- The arm lets a tension spring press a roller onto the cam of a steering wheel shaft, so that the wheel returns to centre.
- Origin on the shaft's axis, x right, y up.
- Pivot: journal of 9.95 diameter at (70, 35), 6.5 long between a shoulder and a washer.
- Roller: 626 ball bearing (6 × 19 × 6), held by an M6 screw from the cam's side. At rest the cam holds its centre at (0, 27); in use it rises 17, which swings the arm 14°.
- Spring: its fixed end is at (−66, −82) and it pulls vertically at rest. The distance between the axes of its end posts is 119 at rest and 152 at full lift; it then pulls 29 and 54 N. The arm's post has a 5 mm press shank, 5.5 long.
- The roller needs at least 50 N at rest.
- Above the arm a fixed bracket starts at y = 68, between x = −17 and 17.
- Dry, indoors; 100 a year.

The spring gives 29 N and the roller needs 50 N, so the arm has to multiply. With the pivot at one end, the roller 70 mm along and the spring 136 mm along, 29 N becomes 56 N. The spring's post then sits at (−66, 37), straight above its fixed end and 119 mm from it.

All the forces act parallel to one plane and close to it, so a flat plate will do: 6 mm S235, laser cut. The 6 mm give the roller's M6 screw enough thread, hold the post's shank and fill the journal with 0.5 mm of play. The bar is 14 mm high. Beside the roller it sees 54 N × 50 mm / 196 mm³ = 14 MPa.

The roller's centre lies below the bar, so the edge dips there to leave 5 mm of steel under the hole. The top edge is straight and low: at full lift it passes the bracket with about 2 mm.

The holes are reamed and tapped in one jig after cutting, because their positions set the roller's rest. Zinc plating follows.

The part in CadQuery (millimetres):

```python
"""Centring arm. The spring draws it down, and its roller into the cam's V"""

import math
import cadquery as cq

SLAB = 6
LOBE_R = 25
LOBE_X = 10
LOBE_DROP = 6
ROLLER_D = 19
ROLLER_AT = (0, math.sqrt((LOBE_R + ROLLER_D / 2) ** 2 - LOBE_X ** 2) - LOBE_DROP)
PIVOT_AT = (70, 35)
ARM_POST_AT = (-66, 37)
ARM_W = 14
PIVOT_D = 10
POST_SHANK = 5


def outline(points, thickness):
    """A polygon plate; the third number on a corner is its radius."""
    plate = cq.Workplane("XY").polyline([p[:2] for p in points]).close().extrude(thickness)
    for x, y, radius in points:
        plate = plate.edges(cq.selectors.NearestToPointSelector((x, y, thickness / 2))).fillet(radius)
    return plate


(post_x, post_y), (pivot_x, pivot_y), half = ARM_POST_AT, PIVOT_AT, ARM_W / 2
low, high, dip = post_y - half, post_y + half, ROLLER_AT[1] - 8
edge = [(post_x - half, low, 6), (-16, low, 8), (-6, dip, 6), (6, dip, 6), (16, low, 8), (pivot_x - 14, low, 8), (pivot_x - 6, pivot_y - 10, 8),
        (pivot_x + 10, pivot_y - 10, 9), (pivot_x + 10, high, 9), (post_x - half, high, 6)]

result = (
    outline(edge, SLAB)
    .faces(">Z").workplane(origin=(0, 0, 0))
    .pushPoints([PIVOT_AT]).hole(PIVOT_D)
    .pushPoints([ROLLER_AT]).hole(6)
    .pushPoints([ARM_POST_AT]).hole(POST_SHANK)
)
```
